- Upright cross wall in an aluminium drinks cabinet. It closes the rear end of an insulated ice chest and backs up its 25 mm foam.
- It fills the space between an inner wall and the cabinet's side skin, 384 mm apart and both 2 mm sheet, from the cabinet floor to the underside of the counter, 324 mm higher.
- Load: 300 N spread over its front face, when a full chest pushes back as the vehicle pulls away uphill.
- Condensation and spilt drink. The neighbouring walls and floor are 5052 aluminium, and the finished cabinet is painted as a whole.
- Two per vehicle, 800 a year.

The walls, floor and counter fix the outline at 384 x 324 mm. What is left to choose is the sheet, and whether it needs folds.

I keep it flat. Welded to both walls and the floor, it is held on three edges and the counter rests on the fourth. Taken only as a strip built in at the two walls, it sees about 0.0024 MPa over 384 mm. In 2 mm sheet that bends to 44 MPa, below the 90 or so that 5052 keeps beside a weld. At 1.5 mm the stress would be about 79, with little in hand.

Using 5052-H32 at 2 mm also matches the walls, so the weld heats both sides alike. The laser cuts it in one pass with no bending, and it is painted with the cabinet after welding.

The part in OpenSCAD (millimetres):

```openscad
// Bin divider. z is measured from the ground, so the cabinet floor lies at z = 743; the front face lies on x = 0.

$fn = 96;

BED_TUBE = [40, 50, 3];
BED_Z = 690;
SHEET = 3;
CABINET_Y = 620;
COUNTER_Z = 1070;
SKIN = 2;
BED_TOP = BED_Z + BED_TUBE[1];
BIN_Z = [BED_TOP + SHEET, COUNTER_Z - SHEET];
BIN_Y = 232;
LINER_W = CABINET_Y - BIN_Y - 2 * SKIN;

translate([-SKIN, -LINER_W / 2, BIN_Z[0]])
    cube([SKIN, LINER_W, BIN_Z[1] - BIN_Z[0]]);
```
